Each end of a servo motor's rotor needs a ring that closes off the core and gives the balancer metal to remove. The rotor weighs about 18 kg and turns at up to 2000 rpm.

The ring sits on a ground steel shaft seat of 60.05 mm. One face bears on a laminated core of 114 mm diameter, with permanent magnets round it out to 119 mm. At the front, a shaft collar of 68 mm backs the other face. At the rear there is no collar, and the core's length varies by a few sheets, so the ring must hold wherever it ends up. The rotor passes through a 122 mm stator bore at assembly.

It must stay tight at 100 °C and must not draw flux from the magnets' ends. Make 4,000 a year, two per motor.

Ordinary steel beside the magnets would short part of their flux, so the ring is turned from 303 stainless, which is practically non-magnetic.

303 expands more than the shaft: about 0.03 mm on 60 mm between assembly and 100 °C. The bore is therefore 59.97 mm, 0.08 mm under the seat, and about 0.05 mm remains when hot. Being shrunk on, the ring needs no shoulder and can sit against the core at whatever length that has.

The outside is 116 mm. It backs the core and most of the magnets' ends, and passes the stator with 3 mm to spare all round. The ring is 6 mm thick.

Twelve 6 mm holes on a 96 mm circle give the balancer a place every 30°. Opening one to 10 mm removes 2.4 g at 48 mm radius, about 115 g mm.

The model, in CadQuery:

```python
"""Balance ring. The rear one is shrunk on against the pressed stack, at whatever height that has."""

import cadquery as cq

press = 0.05
hot_press = 0.08
lead_in = 0.5
ring_d, ring_t, trim_circle, trim_d, trim_holes = 116, 6, 96, 6, 12
seat_d = 60
ring_bore = seat_d + press - hot_press


def tube(bore, outside, length, edge=0):
    ring = cq.Workplane("XY").circle(outside / 2).circle(bore / 2).extrude(length)
    if edge:
        ring = ring.edges("%CIRCLE").chamfer(edge)
    return ring


result = (
    tube(ring_bore, ring_d, ring_t, lead_in)
    .copyWorkplane(cq.Workplane("XY"))
    .polarArray(trim_circle / 2, 0, 360, trim_holes)  # opened up as needed to balance the rotor
    .circle(trim_d / 2)
    .cutThruAll()
)
```
